- Purpose: gives the bolts and dowels that hold a robot's beam on its riser something solid to engage inside the thin-walled beam.
- Datum: centre of the pad's underside, on the beam's inner floor. x runs across the beam, z up.
- Beam floor: steel, 4 mm thick, flat over 178 mm across. The beam is a weldment.
- Bolts: M12, from below, at x = -70, 0 and 70. They reach 18 mm above the floor.
- Dowel: 10 mm diameter, from below, at x = 35. It enters 13 mm and squares the beam to the riser.
- Three places per beam. The middle one uses only the bolt at x = -70 and no dowel, but takes the same part.
- Working load: up to 8 kN of pull on a bolt, reversing as the robot moves.
- 1,200 a year.

The beam's floor alone would give an M12 bolt 4 / 1.75 = 2.3 turns of thread. A 15 mm pad gives more than eight, enough to tighten the bolts fully so that the reversing load does not work them loose.

I use S235 because the pad is welded to a steel beam. It is laser-cut from plate, then tapped in a jig that keeps the holes in line with the riser's. The dowel holes are reamed through riser and pad together, once the beam is squared.

At 176 mm long it clears the bends at both sides of the 178 mm floor by 1 mm. At 30 mm wide it leaves 9 mm of steel beside each thread. The dowel hole goes right through and has a small lead-in below, where the dowel enters. Every pad gets all four holes: one part number is simpler than saving two threads and a dowel hole in the middle place.

CAD program (FreeCAD, mm):

```python
"""Beam pad."""

import FreeCAD as App
import Part
from FreeCAD import Vector

LEAD_IN = 0.5
PAD_L = 176
PAD_W = 30
PAD_BOLT_PITCH = 70
PAD_T = 15
PAD_DOWEL_X = 35
PAD_DOWEL_D = 10
PZ = Vector(0, 0, 1)
NZ = Vector(0, 0, -1)


def row(count, pitch):
    return [(k - (count - 1) / 2) * pitch for k in range(count)]


def drill(shape, seats, direction, d, depth, lead_in=0):
    """Holes that go down from each seat."""
    for seat in seats:
        shape = shape.cut(Part.makeCylinder(d / 2, depth, seat, direction))
        if lead_in:
            shape = shape.cut(Part.makeCone(d / 2 + lead_in, d / 2 - lead_in, 2 * lead_in, seat, direction))
    return shape


pad = Part.makeBox(PAD_L, PAD_W, PAD_T, Vector(-PAD_L / 2, -PAD_W / 2, 0))
corners = [e for e in pad.Edges if e.BoundBox.ZLength > PAD_T / 2]
pad = pad.makeFillet(3, corners)
pad = drill(pad, [Vector(x, 0, PAD_T) for x in row(3, PAD_BOLT_PITCH)], NZ, 12, PAD_T)
pad = drill(pad, [Vector(PAD_DOWEL_X, 0, 0)], PZ, PAD_DOWEL_D, PAD_T, LEAD_IN)

result = pad
Part.show(result)
```
